Rice collects on a pair of swinging leaves, then falls into a bowl when they part. Design the left one.

Datum: a point on its pivot axis, which runs front to rear; x right, y rearward, z up, mm.
- The right leaf is its mirror image about x 64.
- Rice comes from a throat above: lower edge z 8, x 12 to 116, y −45 to 32.
- Drive shaft, from the rear: 12 diameter, nose at y 27.5, the first 19 milled to an 8.9 square; an O-ring sits 22.5 from the nose.
- Front bearing: a 5.3 hole in a removable frame, whose inner face is at y −53.
- It opens 50° in 0.2 s. Bowls reach up to z −100.
- Load: up to 250 g of rice at 75 °C.
- Pushed on and pulled off by hand for washing.
- 1,500 a year.

A flat leaf would let rice roll off at the ends, so each leaf is half of a trough-shaped cup of 56 mm radius. It spans 100 mm front to rear, past the throat on both sides, and its 23.5 mm inside corner radii leave nowhere for rice to pack. Its free edge lies √(64² + 56²) = 85 mm from the pivot and so swings 15 mm clear of the tallest bowl. A cold gap of 1.2 mm at the top, widening to 2.2 mm at the bottom, parts the two leaves. Hot rice needs that room: PP grows about 0.12 mm per metre and degree, so from 20 to 75 °C each leaf reaches 64 × 0.00012 × 55 = 0.42 mm further. A gap of 0.4 mm at the top would be 0.44 mm too small for the pair, and the top edges would meet before the leaves are shut. With each free edge 0.6 mm short of the middle, 1.2 − 2 × 0.42 = 0.36 mm stays open when hot, and even the cold gap is still narrower than a cooked grain.

PP releases rice and takes hot washing. The wall is 2.5 mm, moulded with a slide for the socket. That socket has a 9 mm square for the drive, then a 12.1 mm bore in which the O-ring grips. A 2.5 mm vent in its floor lets out air and water, which the ring would otherwise trap as the leaf is pushed on. At the front a 5 mm pin with a tapered point finds its hole when the frame goes on.

The model, in OpenSCAD:

```openscad
// Left leaf.

$fn = 96;

THIN_WALL = 2.5;
PIVOT_X = 64;
OUTLET_Y = -192;
CUP_Y = -139;
CUP_R = 56;
CUP_L = 100;
LEAF_HUB = 17;
LEAF_HUB_Y = -85.5;
LEAF_SOCKET = 26;
LEAF_BORE = 12.1;
LEAF_SQUARE = 9;
LEAF_FLAT = 19;
LEAF_PIN = 5;
LEAF_VENT = 2.5;
LEAF_VENT_RISE = 2.5;
eps = 0.01;

module rod(d, z0, z1) {
    translate([0, 0, z0]) cylinder(d = d, h = z1 - z0);
}

// Half the dish's section, with its axis on Y.
module cup_profile(inset) {
    half = CUP_L / 2 - inset;
    r = CUP_R - inset;
    corner = 26 - inset;
    intersection() {
        // the slopes run on past the axis, so that only the rim corners are rounded
        offset(r = corner) offset(delta = -corner)
            polygon([[-r, -half - 4], [r, 4 - half], [r, half - 4], [-r, half + 4]]);
        translate([0, -CUP_L]) square([2 * CUP_R, 2 * CUP_L]);
    }
}

// The right leaf's half of the dish, about the leaf's pivot.
// The lead is the angle by which it starts above the rim.
module cup_body(inset, lead = 0) {
    translate([-PIVOT_X, 0, 0]) rotate([-90, 0, 0]) rotate([0, 0, -lead])
        rotate_extrude(angle = 120, $fn = 180) cup_profile(inset);
}

// All that lies beyond the meeting face of the two leaves.
module other_half() {
    translate([0.6 - PIVOT_X, 0, 0])  // hot rice makes each leaf reach 0.42 further
        rotate([0, -0.5, 0])
            translate([-2 * CUP_R, -CUP_L, -2 * CUP_R])
                cube([2 * CUP_R, 2 * CUP_L, 3 * CUP_R]);
}

// The square hole by which a leaf is pushed on to its shaft. Air and wash water leave by the vent in its floor.
module leaf_socket() {
    translate([0, LEAF_HUB_Y - LEAF_SOCKET - CUP_Y, 0]) rotate([-90, 0, 0]) {
        linear_extrude(LEAF_FLAT - 0.5 + eps) intersection() {
            circle(d = LEAF_BORE);
            square(LEAF_SQUARE, center = true);
        }
        rod(LEAF_BORE, LEAF_FLAT - 0.5, LEAF_SOCKET + eps);
        translate([0, -LEAF_VENT_RISE, 0]) rod(LEAF_VENT, -THIN_WALL - eps, eps);
        translate([0, 0, LEAF_SOCKET - 1])
            cylinder(r1 = LEAF_BORE / 2, r2 = LEAF_BORE / 2 + 0.5 * (1 + eps), h = 1 + eps);
    }
}

module right_leaf() {
    front = OUTLET_Y + 0.5 - CUP_Y;
    rear = LEAF_HUB_Y - CUP_Y;
    difference() {
        union() {
            difference() {
                cup_body(0);
                other_half();
            }
            translate([-40, front, -THIN_WALL])
                cube([43, CUP_L / 2 + 1 - front, THIN_WALL]);
            rotate([-90, 0, 0]) {
                rod(LEAF_HUB, rear - LEAF_SOCKET - THIN_WALL, rear);
                rod(LEAF_PIN, front - 8, front + 3);
                translate([0, 0, front - 12])  // the point finds its hole in the frame
                    cylinder(r1 = 0.8, r2 = LEAF_PIN / 2, h = 4);
            }
        }
        cup_body(THIN_WALL, lead = 2);
        leaf_socket();
    }
}

mirror([1, 0, 0]) right_leaf();
```
